A steel control cabinet has an opening in its back, 220 mm wide and 200 high, through which a fitter reaches the screws of a touch screen. It needs a removable lid that also lets out the air of an 80 mm fan, whose own opening is 76 mm across, while keeping fingers away from the mains parts inside. M4 threads sit round the opening on 240 x 220 mm, centred on it. The cabinet stands in public rooms, is powder coated, and 200 are built a year.

The outlet shouldn't choke the fan. Its 76 mm hole has 4,500 mm², so I want clearly more than that. Thirty upright slots of 56 x 4 mm, in two rows of fifteen, give 6,600 mm². At 4 mm wide they keep a finger out, and the 8 mm bars between them stay stiff.

The lid is a flat sheet, laser cut from 1.52 mm DC01 and coated like the cabinet. It measures 260 x 240 mm, so it laps the opening by 20 mm all round, and the four screws sit in the middle of that lap. Folded edges would add stiffness, but four corner screws on a flat wall make them unnecessary.

The corners are rounded to 6 mm. The cut edges are brushed by hand before coating, as a sheet this wide and thin would bend in a tumbler.

The model, in CadQuery:

```python
"""Service hatch. Lets the fan's air out, and gives a way to the screen's screws"""

import cadquery as cq

SHEET = 1.52
CLEAR = {3: 3.4, 4: 4.5, 5: 5.5, 6: 6.6, 8: 9}
EDGE_BREAK = 0.3
HATCH = (220, 200)
HATCH_LAP = 20
HATCH_VENT = (56, 4)
HATCH_VENT_PITCH = (12, 70)
HATCH_VENTS = (15, 2)

brushed = True

hatch = (
    cq.Workplane("XY")
    .box(HATCH[0] + 2 * HATCH_LAP, HATCH[1] + 2 * HATCH_LAP, SHEET, centered=(True, True, False))
    .edges("|Z")
    .fillet(6)
    .faces(">Z")
    .workplane(origin=(0, 0, SHEET))
    .rarray(*HATCH_VENT_PITCH, *HATCH_VENTS)
    .slot2D(*HATCH_VENT, angle=90)
    .cutThruAll()
)
if brushed:
    hatch = hatch.faces("|Z").edges().chamfer(EDGE_BREAK)  # broken by brushing

hatch = (
    hatch.faces(">Z")
    .workplane(origin=(0, 0, SHEET))
    .rarray(HATCH[0] + HATCH_LAP, HATCH[1] + HATCH_LAP, 2, 2)
    .hole(CLEAR[4])
)

result = hatch
```
